A drinking bottle for an exercise bike, held in an open cage on the fork. The rider takes it out and puts it back with one hand while pedalling.

- Contents: at least 420 ml below the shoulder.
- Cage: four ribs touch the bottle on a circle 66.2 mm across at its base, widening 0.6 degrees per side, up to 96 mm. A ledge carries the base.
- Cap: bought, for a 45-400 neck. Neck 41.5 mm across under the thread; one right-hand turn, 1.2 high, 4.23 pitch, ending 2.4 below the lip. The cap's skirt is 18 mm deep and seals on the lip.
- Height without cap: 210 mm at most.
- Water and sports drinks; squeezed by hand, sometimes dropped.
- 3,000 a year.

Squeezing and drops ask for a thin, tough wall, so the bottle is blown from HDPE with 1 mm walls. Blow moulding also forms the neck thread, and the neck is trimmed afterwards. The inside of the neck's top 20 mm is a plain bore 39.5 mm across, shaped by the blow pin, which leaves 1 mm of wall beside the thread and 2.2 mm under its crest. A hollow that followed the thread 1 mm behind it would reach 0.2 mm beyond the neck's outside, and so open a slot about 1 mm long through the wall at each end of the thread, below the lip where the cap seals.

The body follows the cage's 0.6 degree taper from 66.2 mm at the base. It sits snugly on the ribs and comes loose as soon as it is lifted. Above the cage, at 122 mm, it steps out to its full 70 mm. That gives about 470 ml below the shoulder.

Corners at base and shoulder are rounded to 9 mm, so the wall does not thin out there in blowing. The neck keeps its full width for the top 20 mm, which covers the cap's 18 mm skirt, and is narrower just below. The total height is 182 mm.

The part in CadQuery (millimetres):

```python
"""Bottle."""

from math import radians, tan
import cadquery as cq

BOTTLE_D, BOTTLE_H, NECK_Z, BOTTLE_WALL = 70, 182, 150, 1
BOTTLE_NECK = 41.5
NECK_THREAD = (1.2, 2.4, 1)
NECK_PITCH = 25.4 / 6
NECK_START = 2.4
BAND_Z, BAND_STEP = 122, 0.6  # under its shoulder band the bottle tapers like the cage
CAGE_DRAFT = 0.6
BASE_R = BOTTLE_D / 2 - BAND_STEP - BAND_Z * tan(radians(CAGE_DRAFT))


def neck_thread(root, way, top):
    """One right-hand turn that ends at height top, and stands outward (1) or inward (-1) from the radius root."""
    high, wide, crest = NECK_THREAD
    z = top - NECK_PITCH
    helix = cq.Wire.makeHelix(NECK_PITCH, NECK_PITCH, root, cq.Vector(0, 0, z))
    return (
        cq.Workplane("XZ")
        .polyline([
            (root - way * 0.3, z - wide / 2),
            (root, z - wide / 2),
            (root + way * high, z - crest / 2),
            (root + way * high, z + crest / 2),
            (root, z + wide / 2),
            (root - way * 0.3, z + wide / 2),
        ])
        .close()
        .sweep(helix, isFrenet=True)
    )


def bottle_form(inset, top=BOTTLE_H):
    r, neck = BOTTLE_D / 2 - inset, BOTTLE_NECK / 2 - inset
    section = (
        cq.Sketch()
        .polygon([
            (0, inset), (BASE_R - inset, inset), (r - BAND_STEP, BAND_Z), (r, BAND_Z + 2),
            (r, NECK_Z - 9 - inset / 2), (neck - 2, NECK_Z - inset / 2),
            (neck - 2, NECK_Z + 8), (neck, NECK_Z + 12), (neck, top), (0, top), (0, inset),
        ])
        .vertices()
        .filter(lambda v: v.X > BASE_R - 2 and abs(v.Y - BAND_Z) > 3)
        .fillet(9 - inset)
    )
    return (
        cq.Workplane("XZ")
        .placeSketch(section)
        .revolve(360, (0, 0, 0), (0, 1, 0))
    )


# The thread stands on the outside only; the bore behind it is plain
thread = neck_thread(BOTTLE_NECK / 2, 1, BOTTLE_H - NECK_START)
bottle = bottle_form(0).union(thread).cut(bottle_form(BOTTLE_WALL))

result = bottle
```
